We need the panel at the back of a robot's base that carries its connections. Datum: the mounting face, seen from behind, x right and y up.

- Base: M8 threads at (−10, 94), (−150, 94), (86, −76), (−162, −76). A cable opening spans x −148 to 16, y ±58. The round base, about 210 mm in radius, has its axis 229 mm in front of the face. A 20 mm post stands on the base at x −112, 19 mm in front of the face, from y 105 upward.
- Two M63 cable glands, at (−24, 10) and (−110, 15).
- Two boxes over them: 186 × 152 mm at (28, 10) and 150 × 152 at (−144, 10), each on four M4 pillars 10 mm in from the corners.
- Circuit board on M3 pillars at (66 ± 41, 10 ± 55).
- Bus coupler, M5 at (150 ± 13, 2 ± 62).
- Air regulator on the left flank, two M5 at y −30, 24 and 56 mm in front of the face.

Everything weighs about 5 kg, and people pull on plugs. The panel is earthed. Wet hall; 1,500 a year.

Most of the job is holes in the right places, so this is a laser-cut steel sheet with three bends. It is 5 mm thick, so that the M3, M4 and M5 threads can be cut straight into it and most units can be fitted from behind, without loose nuts.

The panel is 460 mm wide. Two side wings reach 140 mm forward past the mounting face. They stiffen it against pulled plugs, and the left one carries the air regulator. A ledge along the top closes the gap to the base and is cut out round the drum with about 4 mm of air. A slot 24 mm wide, open to the front, clears the post by about 2 mm. Both cut-outs come too near the bend: they leave the ledge 20 mm high at the drum and 12 mm at the slot, where a press brake needs about 22 mm on 5 mm sheet. The laser therefore leaves both offcuts in, held by small tabs, until the ledge is bent. They are then cut free by hand, and the stubs are ground flush before the powder coat, as the post has only about 2 mm of air. The program draws the finished panel, with both cut-outs open.

The four 9 mm mounting holes lie above and below the boxes, so the console can be unscrewed with the boxes closed. The gland holes are 63.5 mm. A tapped M5 hole takes the earth screw. An extra window of 32 × 108 mm lies beside the bus coupler. The steel is hot-rolled, pickled DD11, as cold-rolled DC01 is normally supplied only up to 3 mm. It bends well at a 5 mm inner radius; powder coat protects it.

The part in CadQuery (millimetres):

```python
"""Console: z = 0 is the mounting face, and z points away from the base."""

import math
import cadquery as cq


def grid(at, xs, ys):
    return [(at[0] + x, at[1] + y) for x in xs for y in ys]


DRUM_R = 208
PAD_X = -229
PAD_SCREWS = grid((0, 0), (10, 150), (94,)) + grid((0, 0), (-86, 162), (-76,))  # x as seen from the base; two over the boxes and two under them
PAD_SCREW_CLEAR = 9
NOTCH_POST_Y = 238 * math.sin(math.radians(152))  # the base's post, measured from the base's axis: x forward, y to the left
CONSOLE_SHEET = 5
CONSOLE_HALF, CONSOLE_LOW, CONSOLE_HIGH, CONSOLE_WING, WING_TOP, CONSOLE_LEDGE = 230, 86, 118, 145, 85, 44
CONSOLE_WINDOW = (-192, 14, 32, 108)  # seen from the base: its middle, width and height
WINDOW_CORNER = 5
GLAND = 63
GLANDS = {"Data": (-24, 10), "Motor": (-110, 15)}
DATA_BOX = ((28, 10), 186, 152)  # its middle, width and height
MOTOR_BOX = ((-144, 10), 150, 152)
BOARD = (66, 10)
BOARD_HOLES = grid(BOARD, (-41, 41), (-55, 55))
EARTH = (-192, -22)  # a screw put in from the base's side, locked by a nut on a serrated washer that bites the sheet; the lug lies between this nut and a second
COUPLER = (150, 2)
COUPLER_SCREWS = grid(COUPLER, (-13, 13), (-62, 62))
AIR_UNIT = (-CONSOLE_HALF, 40, -40)
AIR_UNIT_SCREWS = grid((0, 0), (-70,), (-16, 16))
RELIEF = 1  # by which a wall stands back from the bend beside it


def pillars(box):
    at, width, height = box
    return grid(at, (10 - width / 2, width / 2 - 10), (10 - height / 2, height / 2 - 10))


def flange(plane, distance, height, length):
    """A wall and its bend, drawn in section and extruded along the bend."""
    t = CONSOLE_SHEET
    edge, slant = distance - 2 * t, math.sqrt(0.5)
    return (
        plane.moveTo(edge, t)
        .threePointArc((edge + 2 * t * slant, -t + 2 * t * slant), (distance, -t))
        .lineTo(distance, t - height)
        .lineTo(distance - t, t - height)
        .lineTo(distance - t, -t)
        .threePointArc((edge + t * slant, -t + t * slant), (edge, 0))
        .close()
        .extrude(length)
    )


half, top = CONSOLE_HALF - 2 * CONSOLE_SHEET, CONSOLE_HIGH - 2 * CONSOLE_SHEET

# Floor, with its clearance holes, glands and tapped holes
floor = (
    cq.Workplane("XY", origin=(0, 0, CONSOLE_SHEET))
    .moveTo(0, (top - CONSOLE_LOW) / 2)
    .rect(2 * half, top + CONSOLE_LOW)
    .extrude(-CONSOLE_SHEET)
    .pushPoints([(-x, y) for x, y in PAD_SCREWS])
    .hole(PAD_SCREW_CLEAR)
    .pushPoints(list(GLANDS.values()))
    .hole(GLAND + 0.5)
    .pushPoints(pillars(DATA_BOX) + pillars(MOTOR_BOX))
    .hole(4)
    .pushPoints(BOARD_HOLES)
    .hole(3)
    .pushPoints(COUPLER_SCREWS + [EARTH])
    .hole(5)
)
x, y, width, height = CONSOLE_WINDOW
window = (
    cq.Workplane("XY")
    .box(width, height, 4 * CONSOLE_SHEET)
    .edges("|Z")
    .fillet(WINDOW_CORNER)
    .translate((-x, y, 0))
)
floor = floor.cut(window)

# Drawn as finished: the offcuts of the ledge's two cut-outs stay in the blank, on small tabs, until the ledge is bent.
ledge_half = half - RELIEF
ledge = flange(cq.Workplane("YZ", origin=(-ledge_half, 0, 0)), CONSOLE_HIGH, CONSOLE_LEDGE, 2 * ledge_half)
drum_clearance = (
    cq.Workplane("XZ", origin=(0, CONSOLE_HIGH + 1, 0))
    .moveTo(0, PAD_X)
    .circle(DRUM_R + 6)
    .extrude(CONSOLE_SHEET + 2)
)
post_clearance = (
    cq.Workplane("XY")
    .box(24, 4 * CONSOLE_SHEET, 2 * (CONSOLE_LEDGE - 12))
    .edges("|Y")
    .fillet(WINDOW_CORNER)
    .translate((-NOTCH_POST_Y, CONSOLE_HIGH, CONSOLE_SHEET - CONSOLE_LEDGE))
)
ledge = ledge.cut(drum_clearance).cut(post_clearance)

# Wings
wing = flange(cq.Workplane("XZ", origin=(0, WING_TOP, 0)), CONSOLE_HALF, CONSOLE_WING, WING_TOP + CONSOLE_LOW)
air_unit_taps = (
    cq.Workplane("YZ", origin=AIR_UNIT)
    .pushPoints(AIR_UNIT_SCREWS)
    .circle(5 / 2)
    .extrude(CONSOLE_SHEET)
)
air_wing = wing.mirror("YZ").cut(air_unit_taps)

result = floor.union(ledge).union(wing).union(air_wing)
```
